Our story robot listens while its own loudspeaker shakes the case. Design the holder that keeps that shaking, and sound from inside the case, away from the microphone.

The microphone is a round capsule, 4 mm across and 1.5 mm high, with sound entering at the front and two soldered wires at the back. It goes into a round socket in the front shell, 6.4 mm across and 2.8 mm deep, open to the inside. From the middle of the socket's floor a 4 mm duct leads to a pinhole in the face.

Capsule and holder are joined first, then pushed in together by hand, with no tool or glue. The place is dry and at room temperature. 50,000 sets a year.

Soft walls all round answer both needs, so this is a small silicone cup, compression moulded over one core pin.

It is 6.8 mm across for the 6.4 mm socket, and its bore is 3.6 mm for the 4 mm capsule. The 1.6 mm wall is squeezed to 1.2 mm. That grip holds the capsule without glue and closes the path for sound from inside the case.

A 0.8 mm front wall keeps the capsule off the socket's hard floor. Its 2.6 mm hole lies wholly within the 4 mm duct, so slight misplacement doesn't cover the sound's way.

The cup is 2.8 mm long, as deep as the socket, and ends 0.5 mm behind the capsule, which leaves the wires free. A 0.3 mm chamfer at the front leads it in.

CAD program (OpenSCAD, mm):

```openscad
// Microphone boot.

$fn = 96;

MIC_SOCKET_D = 6.4;
MIC_D = 4;
BOOT_H = 2.8;
BOOT_FACE = 0.8;
BOOT_HOLE = 2.6;
BOOT_SQUEEZE = 0.4;
BOOT_CHAMFER = 0.3;

eps = 0.01;

module boot() {
    r = (MIC_SOCKET_D + BOOT_SQUEEZE) / 2;

    difference() {
        rotate_extrude()
            polygon([
                [0, -BOOT_H],
                [r, -BOOT_H],
                [r, -BOOT_CHAMFER],
                [r - BOOT_CHAMFER, 0],
                [0, 0]
            ]);
        translate([0, 0, -BOOT_FACE - BOOT_H])
            cylinder(h = BOOT_H, d = MIC_D - BOOT_SQUEEZE);
        translate([0, 0, -BOOT_H - eps])
            cylinder(h = BOOT_H + 2 * eps, d = BOOT_HOLE);
    }
}

boot();
```
